- A robot's position encoders live on two lithium cells when the power is off. This part closes the opening through which the cells are changed, and brings them out with it.
- Datum: the centre of the opening in the base's flat side wall, 112 mm wide and 100 mm high.
- Four M6 threads in the wall at (±67, ±40) mm.
- A foam gasket goes between, held to 4 mm by sleeves on the screws.
- The cells are 17 mm across, 50 mm long and 28 g each. Each sits upright in a cushioned clip with one M6 screw, 17.5 mm beside the cell's axis. The clip's foot reaches 8 mm past its screw.
- Dust, damp and the odd kick; IP54.
- Opened every few years with a hand key.
- 1,000 a year.

A flat plate does both jobs: it presses the gasket and carries the cells on its back. It is laser-cut from 3 mm S235, then tumbled, because hands hold its edges, and powder-coated.

At 156 x 132 mm it overlaps the opening by 22 mm at the sides, where the screws are, and by 16 mm above and below. That gives the foam a full frame. Four 6.6 mm holes match the wall's threads. Between the screws the plate spans 134 mm, and its stiffness alone has to squeeze the foam there; tightness is to be tested.

Two more 6.6 mm holes take the clips, at 12 mm each side of the middle and 12 mm below it. With the clips facing outward, their feet stay 8 mm apart. The cells then lie 29.5 mm off centre, with their outer sides at 38 mm. The opening's edge is at 56 mm, so they pass it easily with their leads.

CAD program (CadQuery, mm):

```python
"""Battery hatch."""

import cadquery as cq

CLEAR = {3: 3.4, 4: 4.5, 5: 5.5, 6: 6.6, 8: 9, 10: 11, 12: 13.5, 20: 22}


def corners(a, b, centre=(0, 0)):
    return [(centre[0] + i * a / 2, centre[1] + j * b / 2) for i, j in ((1, 1), (-1, 1), (-1, -1), (1, -1))]


SHEET = 3
HATCH = (156, 132, 10)
HATCH_SCREWS = corners(134, 80)
CELL_CLIPS = [(-12, -12), (12, -12)]

width, height, corner = HATCH

hatch = (
    cq.Workplane("XY")
    .box(width, height, SHEET, centered=(True, True, False))
    .edges("|Z")
    .fillet(corner)
    .faces(">Z")
    .workplane(origin=(0, 0, SHEET))
    .pushPoints(HATCH_SCREWS + CELL_CLIPS)
    .hole(CLEAR[6])
)

result = hatch
```
